Above the two folding blades of a drone's rotor lies a plate that supports the upper ends of their pivots and presses on the hinge springs. The datum is its underside.

- Pivots: 106 mm apart. Each is a hardened bush just under 12 mm across, whose end has a 0.3 mm chamfer and stands 2.55 mm above the datum. An M8 bolt with a 13 mm head enters it from above.
- Springs: one disc spring round each bush, 25 mm across with a 12.2 mm bore. It rests on a washer 0.5 mm below the datum and must be pressed to 1.05 mm, where it gives 560 N.
- Blade roots beneath: 42 mm wide, with round ends.
- Each blade pulls outward with 6.4 kN. About 53 % of it comes to this plate.
- It spins at up to 2,200 rpm, outdoors.
- 800 a year.

The plate is a tie between two pivots, and it spins, so metal stays only where it works.

Each end has a bore 12.04 across and 2.55 deep. It stops on the bush's end, so the bolt clamps plate to bush and not to the blade. A pull of 3.4 kN on the 1.7 mm of full contact gives about 170 MPa. 7075-T6 takes that with room to spare.

Round the bore, a seat 25.4 across and 0.55 deep clears the spring, which the bush centres, and sets its height to 1.05.

The outside steps down from 8.5 under the bolt heads to 7 and 4. The waist is 22 wide with a groove along its top. Its 109 mm² carry the pull at 31 MPa.

It is milled in three layers from one side, then turned over for the seats.

The model, in CadQuery:

```python
"""Hub plate."""

import cadquery as cq

SIDES = (-1, 1)
PIVOT_Y = 53
ROOT_R = 21
BUSH_R = 6
SPRING_SEAT = 0.55
SPRING_SEAT_R = 12.7
BUSH_SPIGOT = 2
HUB_PLATE_T = 8.5

HUB_PLATE_STEPS = ((4, ROOT_R, 11), (7, 16, 8))  # height, radius at the ends, half width of the waist
HUB_PLATE_HOLE_D = 8.2
PIVOTS = [(0, s * PIVOT_Y) for s in SIDES]


def pivot_discs(r, height):
    """Discs that stand on the base plane at both pivots."""
    return cq.Workplane("XY").pushPoints(PIVOTS).circle(r).extrude(height)


def plate_step(height, r, waist):
    """One layer of the plate: round ends joined by a filleted waist."""
    ends = (
        cq.Workplane("XY")
        .pushPoints([(0, s * (PIVOT_Y - 4)) for s in SIDES])
        .slot2D(8 + 2 * r, 2 * r, 90)
        .extrude(height)
    )
    return (
        cq.Workplane("XY")
        .rect(2 * waist, 2 * PIVOT_Y)
        .extrude(height)
        .union(ends)
        .edges("|Z")
        .filter(lambda e: abs(abs(e.Center().x) - waist) < 0.01)
        .fillet(8)
    )


plate = plate_step(*HUB_PLATE_STEPS[0]).union(plate_step(*HUB_PLATE_STEPS[1]))
plate = plate.union(pivot_discs(9, HUB_PLATE_T))

pocket = (
    cq.Workplane("XY")
    .workplane(offset=HUB_PLATE_STEPS[0][0])
    .slot2D(2 * PIVOT_Y - 34, 9, 90)
    .extrude(HUB_PLATE_T)
)

result = (
    plate.cut(pocket)
    .cut(pivot_discs(SPRING_SEAT_R, SPRING_SEAT))
    .cut(pivot_discs(BUSH_R + 0.02, SPRING_SEAT + BUSH_SPIGOT))
    .cut(pivot_discs(HUB_PLATE_HOLE_D / 2, HUB_PLATE_T + 1))
)
```
